The motor of a drone stands on a small box clamped round its arm. I want one flat piece that serves as both the box's top and its floor, 3,600 a year.

Datum is the motor's axis, with X along the arm. Clamps lie under the piece at X = ±21.5 mm, each 6 mm along the arm and 27 mm across. M2.5 screws pass through them at Y = ±10.5 mm. The motor's foot is 33 mm in diameter. It takes four M3 screws from below on a 25 mm circle, at 45 degrees to the arm, and has air openings on the arm's axis and square to it, about 11 mm out. Its lower bearing, 9 mm across, must stay free. Dealers also fit motors with a 19 mm screw circle.

Thrust is 9 N and a knock 25 N. This batch is for handling only and comes from stock, without carbon fibre.

A flat outline with holes suits the router, and phenolic laminate is what the stock offers. I use 1.5 mm sheet.

The plate is 50 mm long, 0.5 mm past the clamps at each end. Its ends are 28 mm wide for the 27 mm clamps. Between them the sides swell to 36 mm, so the 33 mm foot is carried all round.

Four slots, 3.2 mm wide, run from the 19 mm circle to the 25 mm one, so both kinds of motor fit. A 10 mm hole clears the bearing, and four 6 mm holes at 12 mm radius meet the foot's air openings.

Across the middle, holes leave 36 - 10 - 12 = 14 mm. With a knock halfway between clamps 43 mm apart, that section sees 25 x 43 / 4 / 5.25 = 51 MPa, before counting the help of the motor's stiff foot. The outline is symmetrical, so the same piece fits top and floor.

The part in build123d (millimetres):

```python
"""Motor plate."""

from build123d import *

M25_CLEAR = 2.7
M3_CLEAR = 3.2
BOX_PLATE, BOX_L, BOX_END_W, BOX_W = 1.5, 50, 28, 36
CLAMP_T = 6
CLAMP_X, CLAMP_SCREW_Y = 21.5, 10.5
MOTOR_RELIEF_D, MOTOR_PCD, MOTOR_SLOT_PCD = 10, 25, 19  # the usual 19 and 25 mm motor foot patterns
BOX_VENT_D, BOX_VENT_R = 6, 12


def corners(width, length, y=0):
    return [(i * width / 2, y + j * length / 2) for i in (-1, 1) for j in (-1, 1)]


BOX_SCREWS = corners(2 * CLAMP_X, 2 * CLAMP_SCREW_Y)

with BuildPart() as plate:
    with BuildSketch() as sketch:
        Rectangle(BOX_L, BOX_END_W)
        with BuildLine():
            waist = CLAMP_X - CLAMP_T / 2
            for s in (-1, 1):
                ThreePointArc((-waist, s * BOX_END_W / 2), (0, s * BOX_W / 2), (waist, s * BOX_END_W / 2))
                Line((s * waist, -BOX_END_W / 2), (s * waist, BOX_END_W / 2))
        make_face()
        fillet(sketch.vertices(), 2)
        Circle(MOTOR_RELIEF_D / 2, mode=Mode.SUBTRACT)
        with PolarLocations((MOTOR_PCD + MOTOR_SLOT_PCD) / 4, 4, start_angle=45):
            SlotCenterToCenter((MOTOR_PCD - MOTOR_SLOT_PCD) / 2, M3_CLEAR, mode=Mode.SUBTRACT)
        with PolarLocations(BOX_VENT_R, 4):
            Circle(BOX_VENT_D / 2, mode=Mode.SUBTRACT)
        with Locations(BOX_SCREWS):
            Circle(M25_CLEAR / 2, mode=Mode.SUBTRACT)
    extrude(amount=BOX_PLATE)

result = plate.part
```
